- Seals the joint between a robot's cast elbow housing and the cast cap on its back.
- Datum: the elbow's joint axis, with y across and z up. Both rims are 110 mm wide, from z = −58 to 92. Corner radii are 22 above and 6 below. The top is crowned by 0.7 mm and the underside by 1 mm.
- The housing's wall is 4.5 mm thick at the joint, and the cap's is 4.
- Four M4 screws at (±47, 60) and (±51, −44) pass through, in bosses of at least 6 mm radius.
- The closed joint is 0.8 mm high. Both faces are milled.
- No pressure; grease inside, coolant mist and polishing dust outside, 5 to 40 °C.
- 400 a year.

Grease and coolant both reach this joint, so I choose NBR. Sheet 1 mm thick closes to 0.8, a squeeze of 20 %, which two stiff milled castings can apply. At 400 a year a laser cuts it without a die.

The ring follows the rim. Its outside lies 0.3 mm in, and its inside 4.5 mm in, level with the housing's wall. That leaves a band 4.2 mm wide. Rubber keeps its volume, so squeezed to 0.8 mm the band grows a quarter wider, about 0.5 mm to each side. A bead of about 0.2 mm therefore shows outside the rims; the seal doesn't suffer from it.

The upper screws stand 8 mm from the side, inward of the band. Round each screw I add a land of 5 mm radius, cut off at the outer edge, with a 4.5 mm hole. It joins the upper holes to the band and leaves 2.75 mm of rubber round them. At the lower screws, 4 mm from the side, 1.45 mm remains outside the hole. That is the narrowest place, so the sheet must be laid on the screws with care.

The part in build123d (millimetres):

```python
"""Cap gasket. It lies flat on z = 0: x here is the joint's y, and y is the joint's z."""

import math
from build123d import *

DRAFT = 1
WALL = 4.5  # of the links
GASKET = 1
FOAM = 1.5
DISTANCE_RING = {3: (3.2, 5), 4: (4.3, 6)}  # bore and outside
METRIC = {2.5: (0.45, 2.05, 2.9, 4.5, 2), 3: (0.5, 2.5, 3.4, 5.5, 2.5), 4: (0.7, 3.3, 4.5, 7, 3), 5: (0.8, 4.2, 5.5, 8.5, 4),
          6: (1, 5, 6.6, 10, 5), 8: (1.25, 6.8, 9, 13, 6)}
PITCH, TAP_DRILL, CLEARANCE, HEAD, KEY = ({d: row[k] for d, row in METRIC.items()} for k in range(5))
ELBOW_HALF = 55
ELBOW_TOP = 92
ELBOW_UNDER = -58
ELBOW_R = 22
CAP_SCREWS = [(-47, 60), (47, 60), (-51, -44), (51, -44)]


def outline(circles):
    """The face inside circles (a, b, r) and their common tangents, anticlockwise. A negative r is hollow, 0 a sharp corner."""
    if len(circles) == 1:
        return Face(Wire.make_circle(circles[0][2], Plane((*circles[0][:2], 0))))
    pairs, headings, edges = list(zip(circles, circles[1:] + circles[:1])), [], []
    for (a0, b0, r0), (a1, b1, r1) in pairs:
        lean = (r0 - r1) / math.hypot(a1 - a0, b1 - b0)
        headings.append(math.atan2(b1 - b0, a1 - a0) + math.asin(math.copysign(1, lean) if abs(lean) > 1 - 1e-9 else lean))
    on = lambda c, t: Vector(c[0] + c[2] * math.sin(t), c[1] - c[2] * math.cos(t))
    for k, (this, following) in enumerate(pairs):
        t0, t1 = headings[k - 1], headings[k]
        if this[2]:
            turn = (t1 - t0) % math.tau if this[2] > 0 else -((t0 - t1) % math.tau)
            edges.append(Edge.make_three_point_arc(on(this, t0), on(this, t0 + turn / 2), on(this, t1)))
        if (on(this, t1) - on(following, t1)).length > 1e-4:
            edges.append(Edge.make_line(on(this, t1), on(following, t1)))
    return Face(Wire(edges))


def rise(depth, angle=DRAFT):
    return abs(depth) * math.tan(math.radians(angle))


def elbow_section(half, top, under, r=ELBOW_R, low=6):
    """Seen along the forearm; top and underside are drafted from the middle."""
    return [(low - half, under + low, low), (0, under - rise(half - low, 1.2) + 40, 40), (half - low, under + low, low),
            (half - r, top - r, r), (0, top + rise(half - r, 1.2) - 40, 40), (r - half, top - r, r)]


def gasket(outer, inner, screws, d, land, foam=False):
    """A ring of sheet rubber or foam, widened round each screw. The holes in foam hold the distance rings."""
    with BuildPart() as ring:
        with BuildSketch():
            add(outline(outer))
            add(outline(inner), mode=Mode.SUBTRACT)
            with Locations(*screws):
                Circle(land)
            add(outline(outer), mode=Mode.INTERSECT)
            with Locations(*screws):
                Circle((DISTANCE_RING[d][1] if foam else CLEARANCE[d]) / 2, mode=Mode.SUBTRACT)
        extrude(amount=FOAM if foam else GASKET)
    return ring.part


edge = lambda by: elbow_section(ELBOW_HALF - by, ELBOW_TOP - by, ELBOW_UNDER + by, ELBOW_R - by, 6 - by / 2)

result = gasket(edge(0.3), edge(WALL), CAP_SCREWS, 4, 5)
```
